A plastic cover is screwed onto a flat aluminium deck at the tail of a spraying drone, with a power converter underneath. Design the seal between them.

Datum: the middle of the deck's inner edge; x runs outboard, y sideways.

- Cover flange, about 11 mm wide, but 7 mm round the plug bay. The cover's 2.2 mm wall stands along its inner side and presses too. Its outline runs through (0, ±195), (146, ±195) and (185, ±160), straight across at x = 185. From the inner edge a bay 106 mm wide and 67 mm deep is left out for the battery plug.
- Eight M3 screws at (5, ±85), (19, ±190), (134, ±190) and (180, ±70).
- At each screw the cover has a foot, 6.6 mm in diameter and 2 mm high, that stands on the deck.
- The cover is thin plastic and must not bow between screws.
- Rain and hosing; the cover is opened for service.
- 500 a year.

Eight small screws and a thin flange cannot press solid rubber evenly over such a long rim. Closed-cell sponge needs little force, so the cover stays flat.

The sheet is 3 mm thick. The cover's 2 mm feet stop it at two thirds of that, whoever tightens the screws.

The strip follows the flange's outline, round the plug bay as well, and is 12 mm wide. Round the bay, flange and wall press about 9 mm of that; the other 3 mm lies free inside the cover and does no harm. The screws lie only 5 mm from the edge, so there is no room for sponge outside them. I cut 7 mm notches from the rim inwards round the feet. About 3.5 mm of sponge then runs unbroken on the inner side of every screw, and water that follows a screw is still outside the seal. Open notches also let the strip be laid round the feet without threading it over them.

A steel-rule die cuts it in one piece, so no joint can leak.

The model, in FreeCAD:

```python
"""Tail gasket. The deck's inner edge, x = 0 in the brief, is at x = 226 here; z = 0 is the deck's top."""

import FreeCAD as App
import Part
from FreeCAD import Vector

BOTH = (1, -1)
GASKET_T = 3
COVER_FOOT_D = 6.6
TAIL_RIM = [(226, 195), (372, 195), (411, 160)]
TAIL_SCREWS = [(x, s * y) for x, y in ((231, 85), (245, 190), (360, 190), (406, 70)) for s in BOTH]
NOTCH_X = 300
NOTCH_HALF = 60


def both_sides(half):
    return [*half, *[(x, -y) for x, y in reversed(half)]]


def outline(corners):
    """A closed wire through the corners."""
    points = [Vector(x, y, 0) for x, y in corners]
    return Part.makePolygon([*points, points[0]])


def tail_flange():
    return both_sides([(NOTCH_X - 7, NOTCH_HALF - 7), (TAIL_RIM[0][0], NOTCH_HALF - 7), *TAIL_RIM])


def foot_notch(rim, at, width):
    """A round-ended slot from outside the rim to the screw."""
    at = Vector(*at, 0)
    edge = rim.distToShape(Part.Vertex(at))[1][0][0]
    start = edge - (at - edge)
    tip = (at - edge).normalize() * (width / 2)
    side = Vector(-tip.y, tip.x, 0)
    profile = Part.Wire([
        Part.LineSegment(at - side, start - side).toShape(),
        Part.LineSegment(start - side, start + side).toShape(),
        Part.LineSegment(start + side, at + side).toShape(),
        Part.Arc(at + side, at + tip, at - side).toShape(),
    ])
    return Part.Face(profile).extrude(Vector(0, 0, GASKET_T))


def gasket(corners, screws, r=6):
    rim = outline(corners)
    face = Part.Face(rim)
    strip = face.extrude(Vector(0, 0, GASKET_T))
    strip = strip.makeFillet(r, [e for e in strip.Edges if e.BoundBox.ZLength > GASKET_T / 2])
    inside = face.makeOffset2D(-12).extrude(Vector(0, 0, GASKET_T))
    # notches round the cover's feet
    notches = [foot_notch(rim, at, COVER_FOOT_D + 0.4) for at in screws]
    return strip.cut([inside, *notches])


def make_tail_gasket():
    return gasket(tail_flange(), TAIL_SCREWS)


result = make_tail_gasket()
Part.show(result)
```
